Close the rear of a flat air cylinder.

The cylinder's bore is an oval, 88 mm wide and 33 mm high, built of four arcs. The datum is its centre on the body's rear face.

- The body's rear face is 108 mm wide and reaches from 19.5 mm below the centre to 20.5 mm above, with 6 mm bevels at the top corners. On top, in the middle, a rib 22 mm wide and 5 mm high ends flush with this face; its two slots for piston switches are open to the rear.
- Four M4 threads at ±44 mm across and ±13 mm up.
- An air passage enters the bore from the side. Its edge is 5.25 mm in from the face and must stay open.
- A bracket plate stands 8 mm behind the body's face.
- The piston stops against this part at the rear end of its stroke.
- Pressure is 8 bar at most; the bore's area is 2,301 mm².
- It must seal, and come off for changing seals.
- 200 a year.

At 8 bar the cover is pushed with 0.8 × 2,301 = 1,840 N, or 460 N per screw. There are only 8 mm behind the body, so the plate is 6 mm thick and the M4 screws are countersunk; a cap head would hit the bracket.

Taken as a beam 40 mm wide on the 88 mm between the screws, the plate alone sees 1,840 × 88 / 8 = 20 N m, or 84 MPa. That is well within 6061-T6, and the spigot adds stiffness.

The spigot follows the oval with 0.05 mm of clearance and is 5 mm long, so it ends 0.25 mm before the air passage. Its end face is the piston's stop. A groove 2 mm wide holds a 1.5 mm cord in 1.15 mm of depth, a squeeze of 23 %. The seal works on the bore's wall, so slight bowing of the cover does not open it.

The cover is milled from plate in two set-ups. Its outline repeats the body's, bevels included, but leaves out the rib, so that the switch slots stay open.

The model, in OpenSCAD:

```openscad
// Cylinder cover. X points into the bore and Z up; the brief's datum, the bore's centre on the body's rear face, is at (33, 0, -3.5).

$fn = 96;
eps = 0.01;

CLEAR = 4.5;  // M4
BODY_W = 108;
BODY_REAR = 33;
CYLINDER_TOP = 17;
CYLINDER_BEVEL = 6;
END_COVER_T = 6;
BORE = [88, 33];
BORE_Z = -3.5;
COVER_SPIGOT = 5;
BORE_END_R = 10;
CYLINDER_LOW = -23;
END_COVER_SCREWS = [for (y = [-44, 44], z = [-13, 13]) [y, BORE_Z + z]];
SCREW_SINK = 9.2;
COVER_GROOVE = [1.5, 2, 1.15];  // start, width, depth
SPIGOT_CHAMFER = 0.4;
ARC_STEPS = 48;

// Extrudes a (y, z) profile along X, from x.
module along_x(x, length) {
    translate([x, 0, 0])
        rotate([90, 0, 90])
            linear_extrude(length)
                children();
}

// The bore's oval, as four arcs, made smaller all round by inset.
module oval(inset = 0) {
    a = BORE[0] / 2;
    b = BORE[1] / 2;
    r = BORE_END_R;
    big = (pow(a - r, 2) + b * b - r * r) / (2 * (b - r));
    t = atan2(big - b, a - r);
    half = concat(
        [for (i = [0 : ARC_STEPS - 1])
            let (q = -t + 2 * t * i / ARC_STEPS)
            [a - r + (r - inset) * cos(q), (r - inset) * sin(q)]],
        [for (i = [0 : ARC_STEPS - 1])
            let (q = t + (180 - 2 * t) * i / ARC_STEPS)
            [(big - inset) * cos(q), b - big + (big - inset) * sin(q)]]
    );
    translate([0, BORE_Z])
        polygon([for (s = [1, -1], p = half) s * p]);
}

module cylinder_section() {
    w = BODY_W / 2;
    b = CYLINDER_BEVEL;
    polygon([
        [-w, CYLINDER_LOW], [w, CYLINDER_LOW],
        [w, CYLINDER_TOP - b], [w - b, CYLINDER_TOP],
        [b - w, CYLINDER_TOP], [-w, CYLINDER_TOP - b]
    ]);
}

// Countersunk screw hole, going up from its mouth at z = 0.
module screw_hole() {
    rotate_extrude()
        polygon([
            [0, -2], [SCREW_SINK / 2, -2], [SCREW_SINK / 2, 0],
            [CLEAR / 2, (SCREW_SINK - CLEAR) / 2],
            [CLEAR / 2, END_COVER_T + eps], [0, END_COVER_T + eps]
        ]);
}

module spigot() {
    start = COVER_GROOVE[0];
    wide = COVER_GROOVE[1];
    deep = COVER_GROOVE[2];
    land = COVER_SPIGOT - start - wide;

    along_x(BODY_REAR - 1, start + 1) oval(0.05);
    // groove floor, run into the land at each side
    along_x(BODY_REAR - 1, 1 + start + wide + land / 2) oval(deep);
    // end land with its chamfer
    hull() {
        along_x(BODY_REAR + start + wide, land - SPIGOT_CHAMFER) oval(0.05);
        along_x(BODY_REAR + start + wide, land) oval(0.05 + SPIGOT_CHAMFER);
    }
}

difference() {
    union() {
        along_x(BODY_REAR - END_COVER_T, END_COVER_T) cylinder_section();
        spigot();
    }
    for (p = END_COVER_SCREWS)
        translate([BODY_REAR - END_COVER_T, p[0], p[1]])
            rotate([0, 90, 0])
                screw_hole();
}
```
